A gripper takes plastic housings 38 to 41 mm wide from outside, with two fingers. Design the finger; 400 a year.

Measure from the gripper's underside and its middle, jaws open; mm. The jaw's foot is 5.8 wide, ends 2.5 below the underside and spans 10.5 to 25 from the middle. It has two M2.5 threads, 6.5 deep, at 13.5 and 19.5. The jaw moves 6 inward. At the end of that travel the two fingers must meet and act as the stop.

A rubber pad 1.5 thick goes on the gripping face. Open, the pads should be at least 45 apart. Tips may reach 20 below the underside.

Each finger grips with 32 N. When a part is pressed home, it pushes up with 25 N per finger. Fingers are changed on site and must return to the same angle.

The jaws sit further in than the parts are wide, so the finger is an L: a foot along the jaw, then a tip turned down at its outer end. I mill it from 6061 bar, 8.5 mm wide.

The foot runs from 27 to 6 mm from the middle. Its inner end meets the other finger after exactly 6 mm of travel. The tip's inner face is at 24.5 mm, and with the pad at 23, so the gap is 46 mm open and 34 mm closed.

The tip is 2.5 mm thick and 10.5 mm long. With all 32 N at its very end, the root sees 32 × 10.5 / 8.85 = 38 MPa.

A groove 1 mm deep and 5.85 mm wide fits over the jaw's foot and sets the angle, so the two screws only clamp. Their heads stand below the foot and take the part's upward push. The top stays 1.5 mm clear of the gripper.

CAD program (CadQuery, mm):

```python
"""Finger."""

import cadquery as cq

CLEAR = {1.6: 1.8, 2: 2.4, 2.5: 2.9, 3: 3.4, 4: 4.5, 5: 5.5, 6: 6.6}  # ISO 273 clearance holes
NECK_W = 6
JAW_DROP = 2.5
JAW_STROKE = 6
FINGER_W, FINGER_OUT, FINGER_T, FINGER_TOP, FINGER_FOOT, FINGER_TIP = 8.5, 27, 4, -1.5, -9, -19.5
FINGER_SCREWS = [(0, -19.5), (0, -13.5)]
PAD_T = 1.5  # rubber facing within the finger's thickness
PAD_SEAT = FINGER_T - PAD_T - FINGER_OUT

jaw_face = cq.Workplane("XY", origin=(0, 0, -JAW_DROP))

# groove that locates it on the jaw
groove = jaw_face.box(NECK_W - 0.15, 2 * FINGER_OUT, JAW_DROP, centered=(True, True, False))

result = (
    cq.Workplane("YZ")
    .polyline([
        (-FINGER_OUT, FINGER_TOP), (-FINGER_OUT, FINGER_TIP), (PAD_SEAT, FINGER_TIP), (PAD_SEAT, FINGER_FOOT),
        (-JAW_STROKE, FINGER_FOOT), (-JAW_STROKE, FINGER_TOP),
    ])
    .close()
    .extrude(FINGER_W / 2, both=True)
    .cut(groove)
    .copyWorkplane(jaw_face)
    .pushPoints(FINGER_SCREWS)
    .hole(CLEAR[2.5], -JAW_DROP - FINGER_FOOT)
)
```
